Close the belt and gear case at the end of a cleaning roller, and steady two shafts. Hair and dust must stay out. y is forward and z up from the roller's axis; depth counts outward from the case's open edge.

The edge follows arcs of 15.1 mm round the roller's axis, 14.6 round the idler at (12.5, 11.2) and 12.4 round the motor at (37.5, 8), joined by straight lines. Three screw bosses, 4.8 mm across, stand at (28.6, 23.4), (−15.8, 0) and (23, −9.8), cored for 2.2 mm screws.

The idler's fixed steel pin, 3 mm with a 0.3 mm chamfer, ends at a depth of 2 mm. The roller gear's nylon stub, 4 mm, turns at 1,150 rpm and ends at 1.8 mm; a ball bearing at its other end carries the load. In a jam the idler is pulled by up to 20 N.

A wall stands 3.9 mm from the edge, 3.8 mm at the upper screw and at least 4 mm at the other two. The case rides up and down beside it, with 0.3 mm of side play. The screws' heads are 1.8 mm high. 50,000 a year.

The cover has little to bear but must hold two centres, so a flat PC-ABS moulding does. It needs only a plain two-part tool.

The plate is 1.8 mm thick and follows the case's edge exactly, so there is no ledge for hair to gather on. That thickness is too little for the shafts. Two round bosses, 7 mm across, add 1.6 mm outside and still clear the wall by 0.5 mm, or by 0.2 mm when the case has slid toward it.

Both bores are blind and 2.2 mm deep, so no dust gets in along a shaft. The idler's bore is 2.97 mm and grips the pin. The pin reaches 2 mm in, and the bore's lead-in and the pin's chamfer take 0.3 mm each, so 1.4 mm bears. Even if it took the whole 20 N, the pressure would be 20 / (3 × 1.4) = 4.8 MPa, about a tenth of PC-ABS's yield stress. The stub's bore is 4.15 mm and lets it turn. It is a plain bearing, nylon on PC-ABS, and acceptable only because the ball bearing carries the roller; its wear is to be tested.

Three clearance holes take the screws, so the belt stays within reach. On the full plate the upper screw's head could rub on the wall: it would stand 1.8 + 1.8 = 3.6 mm out, which leaves 0.2 mm for 0.3 mm of side play. The other two heads might keep only 4 − 3.6 − 0.3 = 0.1 mm, which is too fine for mouldings. So the outer face is sunk by 0.5 mm round all three screws, 5.5 mm across and open to the edge. That leaves 1.3 mm of plate under the heads, and 3.8 − 1.3 − 1.8 − 0.3 = 0.4 mm from them to the wall at the worst.

CAD program (build123d, mm):

```python
"""Drive cover, drawn where it sits in the robot: the roller's axis is at y = -37, z = 20, the case's open edge at x = -93, and outward is toward -x."""

import math
from build123d import *

DRAFT = 0.6
THIN = 1.8
LARGE, SMALL, TINY = 2.9, 2.2, 1.9  # thread-forming screws
BOSS = {LARGE: 6.2, SMALL: 4.6, TINY: 4}
CLEAR = {LARGE: 3.3, SMALL: 2.6}
PIN_GRIP = 0.03
ROLLER = (-37, 20)
ROLLER_MOTOR = (0.5, 28)
DRIVE_X = -93
BELT_PITCH = 2
BELT_TEETH = 52
PULLEYS = (16, 36)
ROLLER_STAGE = (0.6, 14, 42)  # with the belt, 6.75 to 1
DRIVE_SCREWS = [(-8.4, 43.4), (-52.8, 20), (-14, 10.2)]


def polar(r, angle, at=(0, 0)):
    return at[0] + r * math.cos(math.radians(angle)), at[1] + r * math.sin(math.radians(angle))


def bearing_to(a, b):
    return math.degrees(math.atan2(b[1] - a[1], b[0] - a[0]))


def elbow(a, to_a, b, to_b):
    """The point at those distances from a and b, left of the way from a to b."""
    d = math.dist(a, b)
    return polar(to_a, bearing_to(a, b) + math.degrees(math.acos((to_a**2 + d**2 - to_b**2) / (2 * to_a * d))), a)


def belt_span():
    """Distance between the two toothed pulleys that the belt's length gives."""
    r1, r2 = (n * BELT_PITCH / (2 * math.pi) for n in PULLEYS)
    span = BELT_TEETH * BELT_PITCH / 4
    for _ in range(20):
        a = math.asin((r1 - r2) / span)
        span = (BELT_TEETH * BELT_PITCH - r1 * (math.pi + 2 * a) - r2 * (math.pi - 2 * a)) / (2 * math.cos(a))
    return span


IDLER = elbow(ROLLER, ROLLER_STAGE[0] * sum(ROLLER_STAGE[1:]) / 2, ROLLER_MOTOR, belt_span())
SIDE = Plane.YZ  # sketches in (y, z), heights along x


def disc(d, *centres):
    with BuildSketch() as sketch:
        with Locations(*centres or [(0, 0)]):
            Circle(d / 2)
    return sketch.sketch


def outline(points):
    """A closed outline through the points; a pair of points is an arc through the first to the second."""
    edges, last = [], points[0]
    for point in [*points[1:], points[0]]:
        if isinstance(point[0], tuple):
            edges.append(Edge.make_three_point_arc(last, *point))
            last = point[1]
        elif math.dist(last, point) > 1e-6:
            edges.append(Edge.make_line(last, point))
            last = point
    face = Face(Wire(edges))
    return Sketch([face if face.normal_at().Z > 0 else -face])


def hull(*circles):
    """The outline stretched round circles (x, y, r), listed anticlockwise."""
    normals = [bearing_to(a, b) - math.degrees(math.acos((a[2] - b[2]) / math.dist(a[:2], b[:2]))) for a, b in zip(circles, circles[1:] + circles[:1])]
    points = []
    for k, (x, y, r) in enumerate(circles):
        start, sweep = normals[k - 1], (normals[k] - normals[k - 1]) % 360
        points += [polar(r, start, (x, y)), (polar(r, start + sweep / 2, (x, y)), polar(r, start + sweep, (x, y)))]
    return outline(points)


def prism(sketch, z0, z1, draft=DRAFT, plane=Plane.XY):
    """The sketch, true to size at z0, drawn in by the draft on its way to z1."""
    base, way, solids = plane.offset(z0), plane.z_dir * (z1 - z0), []
    for face in sketch.faces():
        solid = Solid.extrude(base.location * face, way)
        walls = [f for f in solid.faces() if abs(f.normal_at().dot(plane.z_dir)) < 0.5]
        solids.append(solid.draft(walls, Plane(base.origin, z_dir=way), draft) if draft else solid)
    return Part(solids)


def turned(profile, at=(0, 0), plane=Plane.XY):
    """The profile (r, z) revolved about the plane's normal."""
    face = Plane.XZ.location * outline(profile).face()
    return Part([plane.location * Pos(*at) * Solid.revolve(face, 360, Axis.Z)])


def pad(sketch, z0, z1, draft=DRAFT, plane=Plane.XY):
    add(prism(sketch, z0, z1, draft, plane))


def pocket(sketch, z0, z1, draft=DRAFT, plane=Plane.XY):
    add(prism(sketch, z0, z1, draft, plane), mode=Mode.SUBTRACT)


def remove(*solids):
    add(list(solids), mode=Mode.SUBTRACT)


def studs(points, d, root, tip, plane=Plane.XY, draft=DRAFT):
    """Round posts or bosses, d across at the tip."""
    pad(disc(d, *points), tip, root, -draft, plane)


def bores(points, d, mouth, end, plane=Plane.XY, lead=0.3, draft=0):
    """Cored holes with a lead-in at the mouth."""
    way, taper = math.copysign(lead, end - mouth), abs(end - mouth) * math.tan(math.radians(draft))
    remove(*[turned([(0, mouth), (d / 2 + lead, mouth), (d / 2, mouth + way), (d / 2 - taper, end), (0, end)], at, plane) for at in points])


def holes(points, d, z0, z1, plane=Plane.XY):
    pocket(disc(d, *points), z0, z1, 0, plane)


def drive_outline(grow=0):
    return hull((*ROLLER, 13.5 + grow), (*ROLLER_MOTOR, 10.8 + grow), (*IDLER, 13 + grow))


def drive_face():
    return drive_outline(1.6) + disc(BOSS[SMALL] + 0.2, *DRIVE_SCREWS)


face = DRIVE_X - THIN
with BuildPart() as cover:
    pad(drive_face(), DRIVE_X, face, 0, SIDE)
    studs([ROLLER, IDLER], 7, face, face - 1.6, SIDE)
    bores([ROLLER], 4.15, DRIVE_X, face - 0.4, SIDE)
    bores([IDLER], 3 - PIN_GRIP, DRIVE_X, face - 0.4, SIDE)
    holes(DRIVE_SCREWS, CLEAR[SMALL], DRIVE_X, face, SIDE)
    pocket(disc(5.5, *DRIVE_SCREWS), face, face + 0.5, DRAFT, SIDE)  # keeps the screws' heads off the wall

result = cover.part
```
